This cover turns a bare square tube into a robot figure's right forearm. Datum: the tube's axis at the elbow; x outward, y forward, z up.

- Tube: 25 mm square aluminium, falling forward at 10 degrees, its end 181 from the elbow. A 4 mm hole runs through its top and bottom walls, 165 from the elbow.
- A hand plugs into the tube. It is held by a 3.5 mm tapping screw through that hole from below, and the same screw should hold this cover.
- Elbow cover: ends at y = 53, about 68 wide and 66 high there.
- Palm: begins at y = 181, about 46 wide and 36 high.
- It slides on from the front before the hand.
- A visitor may press on it with up to 60 N.
- Painted, indoors. 20 a year.

One screw has to hold both hand and cover, so the tube itself must do the guiding. The cover is a tapering shell from y = 54 to 180, with a 3 mm wall at each end. Each end wall has a 25.6 mm square window that slides over the tube. The elbow's window and a boss under the tube, over 100 mm apart, keep the cover from tilting, and the screw stops it sliding off.

The windows are raised by 0.3, so the tube's underside bears on the plastic and all the play lies on top. The boss is 12 mm across and takes the screw: 3 mm of plastic under the head, the rest sunk in a 7.5 mm hole that is hidden from above.

The outside shrinks from about 73 × 65 at the elbow to 50 × 39 at the wrist, in flat facets with soft edges. A shape with inner windows and a boss suits sintered PA12, with side walls of about 2.5 mm. The sloping roof thins to 1.7 mm beside the elbow's end wall, which props it there, and thickens to 3.4 mm at the wrist.

The part in CadQuery (millimetres):

```python
"""Right forearm, drawn in its place on the robot.

The tube's axis at the elbow lies at x = -240.5, y = 0, z = 1151; outward is -x, forward is -y, and z is up.
"""

import math
import cadquery as cq

WALL = 3
FOREARM = [(-180, 216, 266, 1100, 1139, 7, 7, 7), (-125, 206, 275, 1104, 1161, 14, 14, 13), (-54, 203, 276, 1113, 1178, 15, 15, 14)]
TAPPING = {2.2: (2.6, 1.7, 4.2, 1.8), 2.9: (3.3, 2.3, 5.5, 2.4), 3.5: (4, 2.8, 6.6, 2.9), 4.2: (4.7, 3.3, 8, 3.5)}
TUBE = 25
SLIDE = 0.6
ARM_X = 220
ARM_T = 8
ELBOW_Z = 1151
FOREARM_DROP = 10
FOREARM_L = 208
WRIST_SCREW = 165


def inset(points, by):
    """A polygon, counter-clockwise, with every side moved inward."""
    out = []
    for a, b, c in zip([points[-1], *points], points, [*points[1:], points[0]]):
        n, m = (cq.Vector(p[1] - q[1], q[0] - p[0]).normalized() for p, q in ((a, b), (b, c)))
        shift = (n + m) * (by / (1 + n.dot(m)))
        out.append((b[0] + shift.x, b[1] + shift.y))
    return out


def softened(corners, radius):
    """A closed outline with rounded corners."""
    arcs = []
    for a, b, c in zip([corners[-1], *corners], corners, [*corners[1:], corners[0]]):
        u, v = (a - b).normalized(), (c - b).normalized()
        half = u.getAngle(v) / 2
        leg = min(radius / math.tan(half), 0.42 * (a - b).Length, 0.42 * (c - b).Length)
        r = leg * math.tan(half)
        arcs.append((b + u * leg, b + (u + v).normalized() * (r / math.sin(half) - r), b + v * leg))
    edges = []
    for p, q in zip(arcs, [*arcs[1:], arcs[0]]):
        edges += [cq.Edge.makeThreePointArc(*p), cq.Edge.makeLine(p[2], q[0])]
    return cq.Wire.assembleEdges(edges)


def octagon(row):
    level, u0, u1, v0, v1, c0, c1, deep = row
    return level, [(u0 + c0, v0), (u1 - c1, v0), (u1, v0 + deep), (u1, v1 - deep), (u1 - c1, v1), (u0 + c0, v1), (u0, v1 - deep), (u0, v0 + deep)]


def facets(rows, wall=0, ends=(0, 0), radius=6):
    """A faceted solid with soft edges through rows. With wall, the room inside it; ends: how far that stops short of each end."""
    rows = [list(octagon(r)) for r in rows]
    rows[0][0] += ends[0]
    rows[-1][0] -= ends[1]
    wires = [
        softened([cq.Vector(u, level, v) for u, v in inset(points, wall)], max(radius - wall, 1.5))
        for level, points in rows
    ]
    return cq.Workplane(obj=cq.Solid.makeLoft(wires, True))


FOREARM_X = ARM_X + ARM_T + TUBE / 2
DROP = math.radians(FOREARM_DROP)
FOREARM_PLANE = cq.Plane(origin=(FOREARM_X, 0, ELBOW_Z), xDir=(1, 0, 0), normal=(0, -math.sin(DROP), math.cos(DROP)))


def make_left_forearm():
    grip = TUBE / 2 + 3
    boss = (
        cq.Workplane(FOREARM_PLANE)
        .moveTo(0, -WRIST_SCREW)
        .circle(12 / 2)
        .extrude(-30)
        .intersect(facets(FOREARM, 1, radius=4))
    )
    tube = (
        cq.Workplane(FOREARM_PLANE)
        .workplane(offset=SLIDE / 2)
        .box(TUBE + SLIDE, 2 * FOREARM_L, TUBE + SLIDE)
    )
    screw = (
        cq.Workplane(FOREARM_PLANE)
        .moveTo(0, -WRIST_SCREW)
        .circle(TAPPING[3.5][0] / 2)
        .extrude(-grip)
    )
    head = (
        cq.Workplane(FOREARM_PLANE)
        .workplane(offset=-grip)
        .moveTo(0, -WRIST_SCREW)
        .circle(7.5 / 2)
        .extrude(-120)
    )
    return (
        facets(FOREARM, radius=4)
        .cut(facets(FOREARM, WALL - 0.5, ends=(WALL, WALL), radius=4))
        .union(boss)
        .cut(tube)
        .cut(screw)
        .cut(head)
    )


result = make_left_forearm().mirror("YZ")
```
